The flap over the water filler of a cleaning robot lies flush in its top deck. Distances are from the hinge axis, which runs across the machine.

- Deck recess: 356 mm wide, from 19 mm ahead of the axis to 213 mm behind, with rear corners of 96 mm radius. The deck's surface is 5.5 mm above the axis; the ledge that carries the flap is 4.4 mm below that surface. The ledge starts 11 mm behind the axis, and leaves an opening 280 mm wide that reaches 191 mm behind; ahead of the ledge the recess is open below.
- Hinge: a 4 mm pin sticks 6.9 mm out of each side wall.
- Four screw heads, 7.6 mm across and 2.2 mm high, stand on the ledge, 172 mm either side of the middle, 39 and 101 mm behind.
- A finger well, 94 mm wide, is sunk into the deck from 181 to 216 mm behind.
- It opens 105 degrees. Two steel edges, 163 mm either side, then stop its front underside.
- Wet hands; no load but the hand. 2,000 a year.

The flap is a large flat panel that is seen all day, so I mould it in PC-ABS, 3 mm thick over most of its area. Two ribs, 5 mm deep, run front to back, 100 mm either side of the middle. They stiffen the panel lengthwise; across the machine it has only its 3 mm.

A rim 4.4 mm thick lies on the ledge and brings the top level with the deck. It is wider near the hinge, 31 mm, and the steel stops strike it there when the lid is thrown open. An 18 mm tail ahead of the axis meets them. Shallow pockets in the rim clear the four screw heads.

The outline is 0.6 mm smaller than the recess at the sides and back. A notch in the back edge, 94 mm wide, lies over the finger well, so no handle is needed.

Two lugs below the rim take the hinge pins in blind 4.2 mm holes. The pins go in from outside, so the lid needs no flexing to fit. In the mould, a slide at each side forms these holes.

The part in build123d (millimetres):

```python
"""Lid. x runs across the machine from its middle, y to the back, z up; the hinge axis lies at y = -35, z = 672.5."""

import math
from build123d import *

DRAFT = 1
TOP_Z = 678
CROWN_CORNER = 82
LID_HALF = 177.4
LID_Y = -53
LID_PIVOT = (-35, 672.5)
LID_EDGE, LID_LUG, LID_PIN = 4.4, 8, 4
FINGER_WIDTH = 94
FINGER_Y = (166.5, 181.5)
UPRIGHT_HEAD = [(172, 4), (172, 66)]
UP = (0, 0, 1)
DOWN = (0, 0, -1)
LEFT = (1, 0, 0)
SIDES = (1, -1)
CUT = Mode.SUBTRACT


def peg(start, along, d, length, taper=0.0):
    """A cylinder, or a cone that narrows by taper degrees."""
    plane = Plane(origin=start, z_dir=along)
    if taper:
        return Solid.make_cone(d / 2, d / 2 - length * math.tan(math.radians(taper)), length, plane)
    return Solid.make_cylinder(d / 2, length, plane)


def holes(starts, along, d, depth, taper=0.0):
    add([peg(start, along, d, depth, taper) for start in starts], mode=CUT)


def outline(points, plane=Plane.XY):
    """A flat face through (u, v) or (u, v, corner radius)."""
    face = Face(Wire.make_polygon([p[:2] for p in points]))
    for u, v, radius in (p for p in points if len(p) > 2):
        face = face.fillet_2d(radius, [face.vertices().sort_by_distance((u, v, 0))[0]])
    return plane * (face if face.normal_at().Z > 0 else -face)


def rounded(width, length, radius, plane=Plane.XY, centre=(0, 0)):
    with BuildSketch() as sketch:
        with Locations(centre):
            if 2 * radius < min(width, length):
                RectangleRounded(width, length, radius)
            else:
                SlotOverall(max(width, length), min(width, length), rotation=90 * (length > width))
    return plane * sketch.face()


def prism(face, height, taper=0.0):
    with BuildPart() as part:
        extrude(face, height, taper=taper)
    return part.part


def slab(width, length, radius, z0, z1, taper=0.0, centre=(0, 0)):
    """A block with round corners that has its size at z0 and narrows toward z1."""
    plane = Plane((*centre, z0), x_dir=LEFT, z_dir=UP if z1 > z0 else DOWN)
    return prism(rounded(width, length, radius, plane), abs(z1 - z0), taper)


def lid_shape(grow, z0, z1, taper=0.0):
    half, radius = LID_HALF + grow, LID_HALF + grow - CROWN_CORNER
    return prism(outline([(half, LID_Y - 2 * grow), (half, half, radius), (-half, half, radius), (-half, LID_Y - 2 * grow)], Plane.XY.offset(z0)),
                 z1 - z0, taper)


def hinge_lug(x0, x1):
    y, z = LID_PIVOT
    return prism(outline([(y - 7.2, TOP_Z - 3), (y + 7.2, TOP_Z - 3), (y + 6.5, z - 6.5, 5), (y - 6.5, z - 6.5, 5)], Plane.YZ.offset(min(x0, x1))),
                 abs(x1 - x0))


under, edge, rim = TOP_Z - 3, TOP_Z - LID_EDGE, FINGER_Y[0] - 2.4
band = [(146, LID_Y + 2.4), (146, 20), (160, 60), (160, rim, 80)]  # the inner edge of its rim, which is widest at the hinges
with BuildPart() as lid:
    add(lid_shape(0, edge, TOP_Z, DRAFT))
    add(prism(outline(band + [(-x, *rest) for x, *rest in band[::-1]], Plane.XY.offset(edge)), under - edge), mode=CUT)
    add([hinge_lug(s * (LID_HALF - LID_LUG), s * LID_HALF) for s in SIDES])
    for side in SIDES:
        holes([(side * LID_HALF, *LID_PIVOT)], (-side, 0, 0), LID_PIN + 0.2, LID_LUG - 1.5)
    add(slab(FINGER_WIDTH, 30, 3, TOP_Z, edge, DRAFT, (0, FINGER_Y[0] + 15)), mode=CUT)  # finger's notch
    for x in (-100, 100):  # ribs
        add(slab(1.8, 150, 0.5, under, under - 5, DRAFT, (x, 55)))
    holes([(s * x, y, edge) for s in SIDES for x, y in UPRIGHT_HEAD], UP, 8.4, 2.5)

result = lid.part
```
